The pointer of our pressure gauge is set to zero by pulling it off its shaft and tapping it on again, every two years at most. Please design the piece that joins pointer and shaft.

Heights are from the pointer's rear face, forward positive. The pointer is aluminium, 0.4 mm thick, with a 4.1 mm hole in a boss 8.5 mm across. The shaft's tip is at 1.2 mm and measures 1.51 mm there. Backwards it widens at 1:12 over 5.4 mm, to 1.96 mm.

Round the shaft stands a fixed bush, which ends at -1.3 mm. It has a 3 mm hole, 3.5 mm deep, open to the front. The piece may not touch it.

The pointer must never work loose on this piece. The shaft and its support are slender, so keep the force for seating low. Dry air, 5 to 60 °C. Plan for 200,000 a year.

The shaft's 1:12 taper holds by itself at any angle, so zero can be set freely. To keep the seating force low, only a thin pipe grips. It is 2.5 mm in diameter and 2.5 mm long, and its last 1.5 mm is bored to the taper, with a wall of about 0.35 to 0.4 mm. The bore is 0.01 mm under the shaft, which takes 0.12 mm of travel after first touch. I estimate 240 N for that, still to be tested.

Further forward the bore clears the shaft, so the grip does not spread the pointer's joint. The pipe enters the bush's 3 mm hole with 0.25 mm all round.

A flange of 6.8 × 0.8 mm in front of the pointer takes the taps, and the pull when the pointer is lifted. A 4 mm shank fills the pointer's hole and is staked to a 4.8 mm bead. Ductile brass wire suits both heading and staking.

CAD program (CadQuery, mm):

```python
"""Hub. The pointer lies on z = 0, between the flange and a staked bead. Only the thin pipe grips the taper: 240 N seats it."""

import cadquery as cq

HEAD_R = 0.3  # on the edge of a cold-formed head
POINTER_T = 0.4
HUB_D, HUB_T, HUB_SINK = 6.8, 0.8, 2
HUB_SHANK, HUB_BEAD, HUB_PIPE, HUB_L, HUB_LAND = 4, (4.8, 0.4), 2.5, 2.5, 1.5
NOSE_D = 1.5
NOSE_TAPER = 1 / 12
HUB_BORES = [NOSE_D + NOSE_TAPER * (POINTER_T + HUB_T + depth) for depth in (HUB_L, HUB_L - HUB_LAND)]

taper = cq.Solid.makeCone(
    HUB_BORES[0] / 2, HUB_BORES[1] / 2, HUB_LAND, pnt=cq.Vector(0, 0, -HUB_L), dir=cq.Vector(0, 0, 1)
)

hub = (
    cq.Workplane("XY", origin=(0, 0, POINTER_T))
    .circle(HUB_D / 2)
    .extrude(HUB_T)
    .edges(">Z")
    .fillet(HEAD_R)
    .faces("<Z")
    .workplane()
    .circle(HUB_SHANK / 2)
    .extrude(POINTER_T)
    .faces("<Z")
    .workplane()
    .circle(HUB_BEAD[0] / 2)
    .extrude(HUB_BEAD[1])
    .faces("<Z")
    .workplane()
    .circle(HUB_PIPE / 2)
    .extrude(HUB_L - HUB_BEAD[1])
    .faces(">Z")
    .workplane()
    .cskHole(HUB_BORES[1], HUB_SINK, 90)
    .cut(cq.Workplane(obj=taper))
)

result = hub
```
